Four identical buoyancy blocks sit high in the flanks of a pool robot and keep it upright under water. That makes 160,000 a year. Each should lift at least 0.8 N.

Take the middle of the block's foot as datum. It stands on two narrow ledges, 31.5 mm either side along its length. Beside each ledge an upright fin, in the block's long middle plane, reaches inward to 29.4 mm from the datum. The fins are 2.1 mm thick at the foot and thin to 1.4 mm at 37 mm up, where they end. A rib of the upper hull comes down to 80 mm above the foot, 21 mm from the middle. There is 73 mm of clear length between hull ribs and 20 mm of width.

The blocks are pushed down by hand, before the hull is closed. They live in chlorinated water down to 2 m and dry out in between.

Closed-cell bead foam keeps its lift when wet and needs no skin or seal, unlike a hollow moulding, which could leak. The beads are blown into a simple mould and fused.

The block fills the room: 19 by 72 mm at the foot and 80 mm high, so that the upper hull's rib just holds it down. With 1° of draft it holds about 97 cm³, which displaces 0.95 N of water. The foam's own weight takes only a little of that.

A slot 2 mm wide and 6.3 mm deep runs up each end. It is slightly tighter than the fin at the foot and wider further up, so the block slides on easily and grips at the end of its push. That holds it while the hull is still open, with no screw or glue.

Both ends are alike, so it can't go in the wrong way round, and one mould serves all four places.

The part in CadQuery (millimetres):

```python
"""Float. Closed-cell foam that keeps the robot upright and light in the water."""

import math
import cadquery as cq

DRAFT = 1.0
SIDES = (-1, 1)
FLOAT = (19, 72, 80)


def tan(angle):
    return math.tan(math.radians(angle))


width, length, height = FLOAT
outline = cq.Sketch().rect(width, length).vertices().fillet(3)
foam = cq.Workplane("XY").placeSketch(outline).extrude(height, taper=DRAFT)

grow = 91 * tan(0.5)
for s in SIDES:
    notch = (
        cq.Workplane("XY", origin=(0, s * length / 2, -1))
        .rect(2, 12.6)
        .workplane(offset=91)
        .rect(2 + 2 * grow, 12.6 + 2 * grow)
        .loft(ruled=True)
    )
    foam = foam.cut(notch)

result = foam
```
